A drone's arm, a 35 mm carbon tube with a 1.5 mm wall, is held at its root between two hub plates by a pair of these pieces, one above the tube and one below; 600 are needed a year. Taking as datum the point midway between the plates, their faces lie 24 mm above and below it, the tube's axis passes through it and rises 1.5° outward, and each plate has four 4.5 mm holes at ±17 mm along the arm and ±21.5 mm across, with a 5.1 mm dowel hole in the middle. At full thrust the rotor lifts with 127 N at 693 mm from the datum, which makes 88 N m, and the tube must neither turn nor be crushed; the tube may be cross-drilled and bonded.

One shape serves above and below. The sloping bore looks the same after half a turn about the cross axis, so I mill a single piece from 6061 and turn every second one over.

The halves are 24 mm high and shut face to face. The bore is 35.25 mm, which leaves a film of adhesive and keeps the screws from crushing the tube. Over 50 mm of length, 88 N m becomes a couple of about 2.6 kN, or 3 MPa mean pressure on the tube.

- **M4 holes:** one diagonal is clear and the other tapped, so each clear hole meets a thread when the piece is turned over. The tapped holes also have a thread from the plate's side.
- **M3 holes:** two counterbored and two tapped, to hold the halves shut while the bond cures.
- **Dowel:** a 4.98 mm hole through the crown lets a pressed dowel key tube, clamp and plate together.

The crown is 5.7 mm thick at its thinner end.

The part in CadQuery (millimetres):

```python
"""Root clamp. Half of an arm's root clamp; turned over, it is the other half. The halves shut face to face round the bonded tube, so that no bolt crushes it."""

import cadquery as cq

DIHEDRAL = 1.5
ARM_D = 35
BOND = 0.25
PITCH = {2: 0.4, 3: 0.5, 4: 0.7, 5: 0.8, 6: 1.0}
CLEAR = {3: 3.4, 4: 4.5, 5: 5.5, 6: 6.6}
FLOOR_Z, PLATE_T = 580, 3
DECK_Z = 631
CLAMP_LENGTH = 50
CLAMP_WIDTH = 52
CLAMP_BOLTS, CLAMP_THREAD = [(-17, -21.5), (17, 21.5)], 14  # clear in a half; the other diagonal is tapped
ROOT_DOWEL = (5, 12)
PLATE_THREAD = 8  # from the plate's side, in line with the tapped holes
CLAMP_PINCH, CLAMP_COUNTERBORE = [(-6, -21.5), (6, 21.5)], 6  # these shut the halves on the arm while the bond cures
POST_THREAD = 9
LOWER_TOP = FLOOR_Z + PLATE_T
CLAMP_HALF = (DECK_Z - LOWER_TOP) / 2


def holes(plane, points, d, depth):
    return cq.Workplane(plane).pushPoints(points).circle(d / 2).extrude(-depth)


def tapped(plane, points, d, depth):
    """Blind threads, with their core holes three pitches deeper."""
    return holes(plane, points, d, depth).union(holes(plane, points, d - PITCH[d], depth + 3 * PITCH[d]))


def level(z):
    return cq.Plane((0, 0, z), (1, 0, 0), (0, 0, 1))


def under(z):
    """A face that looks down, with x and y as in plan but for the sign of y."""
    return cq.Plane((0, 0, z), (1, 0, 0), (0, 0, -1))


root_bore = (
    cq.Workplane("YZ")
    .circle((ARM_D + BOND) / 2)
    .extrude(CLAMP_LENGTH, both=True)
    .rotate((0, 0, 0), (0, 1, 0), -DIHEDRAL)
)

clamp = (
    cq.Workplane(level(-CLAMP_HALF))
    .box(CLAMP_LENGTH, CLAMP_WIDTH, CLAMP_HALF, centered=(True, True, False))
    .edges("|Z")
    .fillet(3)
    .cut(root_bore)
    .cut(holes(level(0), [(0, 0)], ROOT_DOWEL[0] - 0.02, CLAMP_HALF))
    .cut(holes(level(0), CLAMP_BOLTS, CLEAR[4], CLAMP_HALF))
    .cut(tapped(level(0), [(-x, y) for x, y in CLAMP_BOLTS], 4, CLAMP_THREAD))
    .cut(tapped(under(-CLAMP_HALF), CLAMP_BOLTS, 4, PLATE_THREAD))
    .cut(holes(level(0), CLAMP_PINCH, CLEAR[3], CLAMP_HALF))
    .cut(holes(level(CLAMP_COUNTERBORE - CLAMP_HALF), CLAMP_PINCH, CLAMP_COUNTERBORE, CLAMP_COUNTERBORE))
    .cut(tapped(level(0), [(-x, y) for x, y in CLAMP_PINCH], 3, POST_THREAD))
)

result = clamp
```
